- The moving part of a small relief valve on a sealed oil tank. It must open at 0.05 bar and reseat.
- Datum: the seat, a raised lip of 14 bore and 14.8 outside, facing up in a chamber of Ø22.
- It carries a soft rubber disc, 19 across, 5 bore and 2 thick, squeezed by 0.1 on the lip.
- A ceiling lies 19 above the seat. A guide tube hangs from it down to 10 above the seat, with a bore of 6.3 at its narrowest.
- A coil spring, 11.6 inside and 13 outside, stands round the tube. It gives 0.72 N at a length of 14.6 between poppet and ceiling.
- Travel is 4, to a firm stop. Weight is limited to 0.1 N.
- Four 5 mm vents carry the oil away. 500 a year.

At 0.05 bar the oil lifts with 163 mm² × 0.005 = 0.81 N. The spring supplies 0.72 N, so the poppet may weigh about 0.09 N, and this one does.

It is turned in one piece from brass, which doesn't rust in the vent. A Ø19 plate backs the whole rubber disc and leaves 1.5 mm all round for oil. Its 2.5 thickness fills the height between the squeezed disc and the spring.

Below the plate, a neck of 5 × 2 fits the disc, and a Ø7 button with a coned tip lets the rubber be pushed over and holds it.

Above, a Ø6 stem runs in the guide with 0.3 of play. It engages by 5 when shut and strikes the ceiling after 4 mm, so no separate stop is needed.

The model, in OpenSCAD:

```openscad
// Valve poppet. The rubber disc is buttoned on under its plate.
// z = 0 is the plate's underside, 1.9 above the seat when shut.
// valve_seat and valve_top are the heights of seat and ceiling in the valve's body.

$fn = 96;

valve_top = 31;
valve_seat = 12;

poppet_d = 19;
poppet_t = 2.5;
poppet_stem = 6;
poppet_lift = 4;
poppet_seal_t = 2;
poppet_squeeze = 0.1;
poppet_neck = 5;
poppet_button = 7;
poppet_button_h = 1.5;
poppet_z = valve_seat + poppet_seal_t - poppet_squeeze;
valve_spring_l = valve_top - poppet_z - poppet_t;

stem = poppet_stem / 2;
stem_top = poppet_t + valve_spring_l - poppet_lift;
neck = poppet_neck / 2;
button = poppet_button / 2;
tip = -poppet_seal_t - poppet_button_h;

module poppet() {
    rotate_extrude()
        polygon([
            [0, tip],
            [neck, tip],
            [button, tip + button - neck],
            [button, -poppet_seal_t],
            [neck, -poppet_seal_t],
            [neck, 0],
            [poppet_d / 2, 0],
            [poppet_d / 2, poppet_t],
            [stem, poppet_t],
            [stem, stem_top - 0.5],
            [stem - 0.5, stem_top],
            [0, stem_top]
        ]);
}

poppet();
```
